Feet and fingers must be kept from the outer side of a mower's cutting disc, while grass still gets in. Heights are from the blades' underside, and radii from the spindle.

1. The blades sweep 88.6 mm. Their screw heads hang 2 mm below them.
2. The deck's wall ends 6 mm above the blades, between radii of 92 and 95 mm. Three bosses for 4.2 mm screws end at the same height at radius 101.5 mm, at -62, 33 and 62 degrees from straight outboard.
3. The second disc lies half a turn round from the first, and one design should serve both.
4. The guard rises and falls with the deck. At the lowest cut the blades run 25 mm above the ground.
5. The inner side of the disc stays open for changing blades.
6. It drags through wet grass and brushes stones.
7. 8,000 a year.

A wall alone would leave the blades open from below, so I make a cage: a 3 mm wall round the outer 154 degrees of the disc, and bars under it. It is moulded in glass-filled PP, which is stiff in thin bars and takes up no water.

Ten bars, 3.2 mm thick, run the way the machine mows, so grass slides along them and stands up between. They stand at a pitch of 7 mm, from 24 to 87 mm outboard of the spindle, and the gaps are 3.8 mm. Eight of them continue as slots in the wall, up to 3.4 mm wide, where the grass enters. A cross rib ties the bars at mid-length.

Gaps of 9 mm would stop a foot but not a finger. For a slot 8 to 10 mm wide ISO 13857 asks 80 mm to the danger, and here the blades turn 5 mm above the bars and 3 mm inside the wall. For a slot of up to 4 mm, 2 mm is enough. The pitch of 7 mm less a bar of 3.2 mm stays 0.2 mm under that limit, which is left to the mould's tolerance. Whether enough grass still enters must be tried by mowing.

The bars start 5 mm below the blades, which clears the screw heads by 3 mm, and the cage ends at 11 mm. At the lowest cut 14 mm is left to the ground. A deeper cage would guard better but touch more often.

Three ears take the screws. The inside of the wall leans 4 degrees, because the mould's halves shut on each other there. Turned half round, the same piece fits the other disc.

CAD program (build123d, mm):

```python
"""Blade guard. A wall round the outer side of a disc and bars under it, which run the way of the mowing; the grass enters by slots between them."""

import math
from build123d import *

WALL = 3
DRAFT, SHUT_DRAFT = 1, 4  # of walls, and of edges along which the mould's halves shut on each other
CLEAR = 4.6
DECK_R = 95
DECK_FOOT = 6
GUARD_Z, GUARD_ARC, GUARD_BARS, GUARD_BAR, GUARD_EARS = -11, 77, range(24, 88, 7), (3.2, 6), (-62, 33, 62)  # a cage under the outer side of each disc, with gaps of 3.8, as over 4 a finger reaches the blades


def sin(degrees):
    return math.sin(math.radians(degrees))


def cos(degrees):
    return math.cos(math.radians(degrees))


def tan(degrees):
    return math.tan(math.radians(degrees))


def polar(r, degrees):
    return r * cos(degrees), r * sin(degrees)


def oblong(width, length, r, x=0, y=0):
    return [(x + i * width / 2, y + j * length / 2, r) for i, j in ((1, -1), (1, 1), (-1, 1), (-1, -1))]


def outline(corners, z=0, grow=0):
    """A closed wire through corners (x, y, radius), anticlockwise, grown outward."""
    ends, edges = [], []
    for a, b, c in zip(corners[-1:] + corners[:-1], corners, corners[1:] + corners[:1]):
        come, go = Vector(b[0] - a[0], b[1] - a[1]).normalized(), Vector(c[0] - b[0], c[1] - b[1]).normalized()
        turn = math.degrees(math.atan2(come.cross(go).Z, come.dot(go)))
        out = Vector(come.Y + go.Y, -come.X - go.X).normalized()
        corner = Vector(b[0], b[1], z) + out * (grow / cos(turn / 2))
        r = max(b[2] + math.copysign(1, turn) * grow, 0.3) if len(b) > 2 and b[2] else 0
        reach = r * tan(abs(turn) / 2)
        ends.append((corner - come * reach, r and corner - out * math.copysign(r / cos(turn / 2) - r, turn), corner + go * reach))
    for (start, middle, end), following in zip(ends, ends[1:] + ends[:1]):
        if middle:
            edges.append(Edge.make_three_point_arc(start, middle, end))
        if (following[0] - end).length > 1e-6:
            edges.append(Edge.make_line(end, following[0]))
    return Wire(edges)


def drafted(corners, z0, z1, grow=0, draft=DRAFT):
    """A prism that has the outline at z0 and narrows toward z1."""
    if not draft:
        return Solid.extrude(Face(outline(corners, z0, grow)), (0, 0, z1 - z0))
    return Solid.make_loft([outline(corners, z0, grow), outline(corners, z1, grow - abs(z1 - z0) * tan(draft))], ruled=True)


def post(x, y, z0, z1, d, draft=0.6):
    """A round post that is d across at z0 and widens toward z1."""
    plane, high = Plane((x, y, z0), x_dir=(0.6, 0.8, 0), z_dir=(0, 0, z1 - z0)), abs(z1 - z0)
    return Solid.make_cone(d / 2, d / 2 + high * tan(draft), high, plane) if draft else Solid.make_cylinder(d / 2, high, plane)


def pin(x, y, z0, z1, d):
    return post(x, y, z0, z1, d, 0)


def rib(a, b, z0, z1, thick=2):
    """A rib from a to b that is rooted at z0."""
    along = Vector(b[0] - a[0], b[1] - a[1]).normalized() * (thick / 2)
    corners = [(p[0] + s * along.Y, p[1] - s * along.X) for p, s in ((a, 1), (b, 1), (b, -1), (a, -1))]
    return drafted(corners, z0, z1, draft=0.6)


def turned(profile):
    """The solid that a profile of (radius, z) sweeps round the z axis."""
    return Solid.revolve(Face(Wire.make_polygon([(r, 0, z) for r, z in profile])), 360, Axis.Z)


def guard_ears():
    return [polar(DECK_R + 6.5, a) for a in GUARD_EARS]


(thick, high), inside, sector = GUARD_BAR, DECK_R - WALL, [(0, 0), *(polar(2 * DECK_R, a) for a in (-GUARD_ARC, 0, GUARD_ARC))]
within, lean = pin(0, 0, GUARD_Z, DECK_FOOT, 2 * DECK_R - WALL), (DECK_FOOT - GUARD_Z - high) * tan(SHUT_DRAFT)
with BuildPart() as guard:
    add(turned([(inside, DECK_FOOT), (inside - lean, GUARD_Z + high), (inside - lean + 0.1, GUARD_Z), (DECK_R - lean - 0.2, GUARD_Z), (DECK_R - 0.05, DECK_FOOT - WALL - 0.5), (DECK_R, DECK_FOOT)])
        & drafted(sector, DECK_FOOT, GUARD_Z))
    slots = [drafted(oblong(b - a - thick, 2 * DECK_R + 2, 0, (a + b) / 2), GUARD_Z - 1, DECK_FOOT - WALL - 1, -0.2) for a, b in zip(GUARD_BARS, GUARD_BARS[1:-1])]
    add(slots, mode=Mode.SUBTRACT)
    add([rib((x, -DECK_R), (x, DECK_R), GUARD_Z + high, GUARD_Z + 0.4, thick) & within for x in GUARD_BARS])
    add(rib((GUARD_BARS[0], 0), (DECK_R - 1.5, 0), GUARD_Z + high, GUARD_Z + 2, thick))
    add([Rot(0, 0, a) * drafted([(inside + 1, -5, 0), (DECK_R + 11, -5, 4.5), (DECK_R + 11, 5, 4.5), (inside + 1, 5, 0)], DECK_FOOT, DECK_FOOT - WALL) for a in GUARD_EARS])
    add([pin(x, y, 0, DECK_FOOT + 1, CLEAR) for x, y in guard_ears()], mode=Mode.SUBTRACT)

result = guard.part
```
